- The middle bone of a robotic thumb, driven at one joint and carrying the tip at the other.
- Datum: the driven joint's axis along x; y to the back, z along the thumb. The tip joint is at z = 23.
- Thumb body between the bearings: x = -7.1 to 1.8, radius 7.2.
- Bearings: 2 × 5 × 1.5 from x = -7.4 outward; 3 × 6 × 2.5 from x = 5.9 to 8.4, its last 0.6 mm centring a gear wheel that rests at x = 7.8. Wheel screws (1.6 mm) lie at radius 5.1, 32.5° and 102.5° from +y.
- A 12-tooth pinion of radius 3.65 runs 11 mm from the joint, from x = 7.3 outward. It lies toward -z when the thumb is straight and toward -y when it is bent by 90°.
- Stop: fixed 1.5 mm pin at radius 4.5 on the -x side, in line with +y less 4° when straight; travel 90°.
- Tip: tongue 8.6 mm wide on a 2 mm pin. A coupling rod runs at x = 2.1 to 3.1; its pin is pressed in at (y, z) = (-4.9, 23.2).
- Cover over the tip joint: rests at x = 7.8, held by a 1.6 mm screw at (y, z) = (2.3, 12.3) and a 2.8 mm peg at (-4.6, 25.5).
- Peak torque: 0.104 N m. 20 a year.

Two cheeks must straddle the thumb's body and the tip, and stay joined behind the coupling rod. One PETG print does this at 20 a year. It is printed solid and on its back, so the layers run along the cheeks. Bearing seats and pin holes are reamed afterwards.

- The outer cheek is 2.2 mm thick and 0.3 mm clear of the body. The stop is a curved slot in it, 2.2 mm wide. At peak torque the pin presses with 0.104 / 0.0045 = 23 N. That is 7 MPa at the bent end and 11 MPa at the straight end, where a recess outside leaves 1.4 mm of thickness. The small bearing leaves 0.9 mm of wall beside the slot.
- The gear cheek is 3.2 mm thick and takes the larger bearing and the wheel's screws. Its rim is set back to radius 7.05 where the pinion passes.
- A bridge 2 mm thick and 6.2 mm long joins the cheeks at the back.
- Two 3.2 mm holes overlap in the gear cheek. One gives access for pressing in the rod's pin, and the other takes a peg of the cover over the tip joint.

CAD program (CadQuery, mm):

```python
"""Thumb link."""

import math
import cadquery as cq

GAP = 0.3  # between printed pieces that pass each other
LEAD = 0.3  # lead-in of bores and shaft ends
BEARING, SMALL_BEARING = (3, 6, 2.5), (2, 5, 1.5)  # MR63ZZ and 682
SEAT_D = 5.96
SMALL_SEAT_D = 4.96
PROUD = 0.6
PIN_TIGHT = 1.98
SCREW_PILOT = 1.25
MODULE = 0.5
SHIFT = 0.3
WHEEL_Z, PINION_Z = 32, 12
CENTRES = MODULE * (WHEEL_Z + PINION_Z) / 2
WHEEL_X = 7.8
WHEEL_SCREWS_R = 5.1
WHEEL_SCREWS_ANGLE = 35
IDLER_X = 7.3
MIDDLE_L = 23
CORE_HALF = 7.1
CHEEK_IN = 4.6
CHEEK_R = 8
CHEEK_END_R = 7.5
BRIDGE = [(-CHEEK_R, 9.5, 0), (-5.4, 9.5, 0), (-5.4, 15.8, 0), (-CHEEK_R, 17, 0)]
COVER_SCREW = (2.3, 12.3)
ANCHOR_R, ANCHOR_ANGLE, CRANK_R, CRANK_ANGLE, CRANK_ACCESS = 4.5, 35, 5.25, 50, 3.2
LINK_L = 23.6
THUMB_BEND = 36
THUMB_BEND_RANGE = (0, 90)
THUMB_PLATE_FACE, THUMB_CAP_FACE, THUMB_PLATE_R = -9.6, -10.6, 7.2
THUMB_PLATE = [(0, 0, THUMB_PLATE_R), (0, MIDDLE_L, THUMB_PLATE_R), (20.7, 11, 30)]
THUMB_BRIDGE = [(5.2, 8.3, 0), (THUMB_PLATE_R, 8.3, 0), (THUMB_PLATE_R, 14.5, 0), (5.2, 14.5, 0)]
STOP_ANGLE, STOP_SLOT_W, STOP_PIN_D = 94, 2.2, 1.5
STOP_RECESS, STOP_RECESS_DEPTH = 71, 0.8  # the slot runs on as a shallow recess
THUMB_WHEEL_TURN = -2 * 360 / WHEEL_Z  # the wheel's screw heads pass the idler
THUMB_CRANK_R, THUMB_CRANK_ANGLE = 4.9, 60


def toward(angle, radius=1, centre=(0, 0)):
    return centre[0] + radius * math.cos(math.radians(angle)), centre[1] + radius * math.sin(math.radians(angle))


def tip_angle(middle, crank=CRANK_ANGLE, radius=CRANK_R):
    """The angle at which the crossed link holds the tip when the joint before it stands at middle."""
    y, z = toward(90 - ANCHOR_ANGLE - middle, ANCHOR_R, (0, -MIDDLE_L))
    span = math.hypot(y, z)
    return math.degrees(math.atan2(-y, z) % math.tau - math.acos((radius**2 + span**2 - LINK_L**2) / (2 * radius * span))) - crank


SEAT_L = BEARING[2] - PROUD
TIP_JOINT = (0, MIDDLE_L)
CRANK_HOLE = toward(90 + CRANK_ANGLE + tip_angle(9), CRANK_R, TIP_JOINT)
THUMB_TIP_ANGLE = tip_angle(THUMB_BEND, THUMB_CRANK_ANGLE, THUMB_CRANK_R)
THUMB_CRANK_HOLE = toward(90 + THUMB_CRANK_ANGLE + THUMB_TIP_ANGLE, THUMB_CRANK_R, TIP_JOINT)
THUMB_WHEEL_SCREWS = [toward(90 + THUMB_WHEEL_TURN + way * WHEEL_SCREWS_ANGLE, WHEEL_SCREWS_R) for way in (-1, 1)]
THUMB_PLATE_IN = -CORE_HALF - GAP


def section(x):
    """A (y, z) workplane at x."""
    return cq.Workplane("YZ", origin=(x, 0, 0))


def outline(rounds, x0, x1):
    """A plate from x0 to x1 inside a band that is stretched over the rounds."""
    pairs = list(zip(rounds, rounds[1:] + rounds[:1]))
    normals = [math.degrees(math.atan2(b[1] - a[1], b[0] - a[0]) - math.acos((a[2] - b[2]) / math.dist(a[:2], b[:2]))) for a, b in pairs]
    band = section(x0).moveTo(*toward(normals[-1], rounds[0][2], rounds[0]))
    for k, (a, b) in enumerate(pairs):
        if a[2]:
            turn = (normals[k] - normals[k - 1]) % 360
            band = band.threePointArc(toward(normals[k - 1] + turn / 2, a[2], a), toward(normals[k], a[2], a))
        band = band.lineTo(*toward(normals[k], b[2], b))
    return band.close().extrude(x1 - x0)


def hole(x, centre, d, depth):
    """A plain bore that runs from x along -x."""
    return section(x).moveTo(*centre).circle(d / 2).extrude(-depth)


def seat(x, d, depth):
    """A bearing seat with a lead-in that runs from x along -x."""
    points = [(x, 0), (x, d / 2 + LEAD), (x - LEAD, d / 2), (x - depth, d / 2), (x - depth, 0)]
    return cq.Workplane("XY").polyline(points).close().revolve(360, (0, 0, 0), (1, 0, 0))


def tip_radius(teeth, module, shift):
    return module * (teeth / 2 + 1 + shift)


def stop_slot(start, end, depth):
    inner, outer = ANCHOR_R - STOP_SLOT_W / 2, ANCHOR_R + STOP_SLOT_W / 2
    a, m, b = 90 - start, 90 - (start + end) / 2, 90 - end
    return (
        section(THUMB_PLATE_FACE)
        .moveTo(*toward(a, outer))
        .threePointArc(toward(m, outer), toward(b, outer))
        .threePointArc(toward(b - 90, STOP_SLOT_W / 2, toward(b, ANCHOR_R)), toward(b, inner))
        .threePointArc(toward(m, inner), toward(a, inner))
        .threePointArc(toward(a + 90, STOP_SLOT_W / 2, toward(a, ANCHOR_R)), toward(a, outer))
        .close()
        .extrude(depth)
    )


play = math.degrees((STOP_SLOT_W - STOP_PIN_D) / 2 / ANCHOR_R)
straight, bent = STOP_ANGLE + THUMB_BEND_RANGE[0] + play, STOP_ANGLE + THUMB_BEND_RANGE[1] - play

# the plate with its boss and cap at the tip joint
link = outline(THUMB_PLATE, THUMB_PLATE_FACE, THUMB_PLATE_IN)
link = link.union(section(THUMB_PLATE_IN).moveTo(*TIP_JOINT).circle(THUMB_PLATE_R - 0.1).extrude(-CHEEK_IN - THUMB_PLATE_IN))
cap = (
    section(THUMB_PLATE_FACE)
    .moveTo(*TIP_JOINT)
    .circle(THUMB_PLATE_R - 0.1)
    .extrude(THUMB_CAP_FACE - THUMB_PLATE_FACE)
    .faces("<X")
    .edges()
    .chamfer(LEAD)
)
link = link.union(cap)

# The cheek that carries the wheel; its rim is set back to pass the idler's pinion.
cheek = outline([(0, 0, CHEEK_R), (*TIP_JOINT, CHEEK_END_R), (-CHEEK_R, BRIDGE[-1][1], 0)], CHEEK_IN, WHEEL_X)
cheek = cheek.cut(hole(WHEEL_X, CRANK_HOLE, CRANK_ACCESS, WHEEL_X - CHEEK_IN))
rim_x = IDLER_X - GAP
rim = (
    section(rim_x)
    .center(0, -3)
    .rect(20, 14)
    .extrude(WHEEL_X - rim_x)
    .cut(section(rim_x).circle(CENTRES - tip_radius(PINION_Z, MODULE, SHIFT) - GAP).extrude(WHEEL_X - rim_x))
)
cheek = cheek.cut(rim)

link = link.union(outline(THUMB_BRIDGE, THUMB_PLATE_IN, CHEEK_IN)).union(cheek)
link = link.cut(hole(WHEEL_X, THUMB_CRANK_HOLE, CRANK_ACCESS, WHEEL_X - CHEEK_IN))
link = link.cut(stop_slot(STOP_RECESS, bent, STOP_RECESS_DEPTH))
link = link.cut(stop_slot(straight, bent, THUMB_PLATE_IN - THUMB_PLATE_FACE))
link = link.cut(hole(THUMB_PLATE_IN, (0, 0), 4, SMALL_BEARING[2] + 0.2))  # clears the inner ring
link = link.cut(hole(THUMB_PLATE_FACE + 2, (0, 0), 2.9, 2))  # as wide as the drill's point opens it
link = link.cut(hole(WHEEL_X, (0, 0), SMALL_SEAT_D + 0.2, WHEEL_X - CHEEK_IN))  # the small seat is reamed through this lip

# bearing seats, screw pilots and the tip joint's pin
link = link.cut(seat(WHEEL_X, SEAT_D, SEAT_L))
for p in [*THUMB_WHEEL_SCREWS, COVER_SCREW]:
    link = link.cut(hole(WHEEL_X, p, SCREW_PILOT, WHEEL_X - CHEEK_IN))
link = link.cut(hole(WHEEL_X, TIP_JOINT, PIN_TIGHT, 2 * WHEEL_X + 1))
link = link.cut(seat(THUMB_PLATE_IN, SMALL_SEAT_D, SMALL_BEARING[2]))

result = link
```
